Four swivel castors carry a 90 kg machine. Each screws into one of these parts, which sits upright in a rail of the stand.

- The rail is 304 tube, 30 mm wide, 25 mm high, with 2 mm walls. It will be drilled through to suit.
- The castor has an M10 x 25 stem and a flange 44 mm across, which seats on the rail's underside.
- A post or a plastic sill stands on the rail's top right over the part, so nothing may project there.
- The wheel trails 25 mm behind the stem. When the machine rocks onto two wheels, each takes 45 kg.
- The part stays in the rail for life; the castor can be replaced.
- Wet floor, no rust.
- Four per machine, 800 a year.

A thread cut in the tube's 2 mm wall would have little more than one turn of M10. This bush gives the stem its full 25 mm instead.

The wheel's 45 kg × 9.81 = 441 N at 25 mm of trail tries to tilt the stem with 11 N m. The bush is as long as the rail is high and is welded into both walls, about 23 mm apart, so each wall holds 11,000 / 23 = 480 N sideways.

It is turned from 304 bar, which welds to the rail and does not rust. At 15.9 mm across it leaves about 3 mm of metal outside the thread. Both outer edges have a 0.8 mm chamfer for the weld. The bead can then be dressed flush, for the castor's flange below and the post or sill above. The M10 thread is tapped after welding, since the heat would distort a finished one.

The model, in CadQuery:

```python
"""Castor bush."""

import cadquery as cq

STAND_H = 25
BUSH_D, CASTOR_STEM, WELD_CHAMFER = 16, 10, 0.8

outside = BUSH_D - 0.1
bore = CASTOR_STEM
length = STAND_H

result = (
    cq.Workplane("XY")
    .circle(outside / 2)
    .extrude(length)
    .edges("%CIRCLE")
    .chamfer(WELD_CHAMFER)
    .cut(cq.Workplane("XY").circle(bore / 2).extrude(length))
)
```
